In each front corner of a tow tractor's welded steel chassis, a support castor catches the body if it heels. Design the shelf that holds it, with the ballast stacked above. We need 600 a year, left and right.

Datum is the drive turntable's vertical axis, x forwards, y outwards. The side wall's inner face is at y 244 and the front bulkhead's rear face at x 270. The drive unit sweeps a radius of 238 mm, so stay outside that at every height.

The castor has an M10 stem, 15 mm long, at x 220, y 194. Its top face bears 75 mm above the ground. Heeling puts about 260 N on it, but design for its rated 785 N upwards. Two M8 × 50 bolts come down through 40 mm of ballast at (150, 224) and (250, 125). The ballast weighs 4 kg, and has an 11 mm hole over the castor's stem.

The castor pushes up 50 mm from both the wall and the bulkhead, so a plate welded along those two edges is enough. I laser-cut it from 10 mm S235 and tap it. Even on the 140 mm wall edge alone, bending is 785 × 50 / 2,333 = 17 MPa.

Thread sets the thickness more than strength does. 10 mm gives the M10 stem a full diameter of engagement, and takes exactly what the M8 bolts have left below the ballast. No nuts are needed underneath.

The inner edge is an arc of 245 mm radius about the turntable, 7 mm clear of the drive unit. That leaves the corner as a rough triangle, with at least 16 mm of metal between the ballast threads and the welded edges. The plate is flat with through threads, so the same piece turned over fits the right side.

CAD program (FreeCAD, mm):

```python
"""Castor shelf, as it lies on the left; z = 0 is the middle of its thickness, 80 mm above the ground."""

import FreeCAD as App
import Part
from FreeCAD import Vector

HALF_WIDTH = 250
SWIVEL_X = -450
SKIN_T = 2
WALL_T = 4
WALL_OUT = HALF_WIDTH - SKIN_T
WALL_IN = WALL_OUT - WALL_T
FRONT_BULKHEAD_X = -180
SUPPORT_AT = (220, 194)
SHELF_T = 10
SHELF_FROM = (130, 100)
SWEEP_R = 245
BALLAST_BOLTS = [(150, 224), (250, 125)]


def pierce(shape, points, diameter):
    """Round holes through the shelf."""
    return shape.cut([Part.makeCylinder(diameter / 2, SHELF_T + 2, Vector(x, y, -SHELF_T / 2 - 1)) for x, y in points])


def corner_outline(inset):
    """What the drive unit's sweep leaves of the front left corner, inset from wall and bulkhead."""
    plate = Part.makeBox(
        FRONT_BULKHEAD_X - SWIVEL_X - inset - SHELF_FROM[0],
        WALL_IN - inset - SHELF_FROM[1],
        SHELF_T,
        Vector(SHELF_FROM[0], SHELF_FROM[1], -SHELF_T / 2),
    )
    plate = pierce(plate, [(0, 0)], 2 * SWEEP_R)
    # only the upright edges have their middle at z = 0
    corners = [e for e in plate.Edges if abs(e.CenterOfMass.z) < 0.001]
    return plate.makeFillet(3, corners)


shelf = corner_outline(0)
shelf = pierce(shelf, [SUPPORT_AT], 10)
shelf = pierce(shelf, BALLAST_BOLTS, 8)

result = shelf
Part.show(result)
```
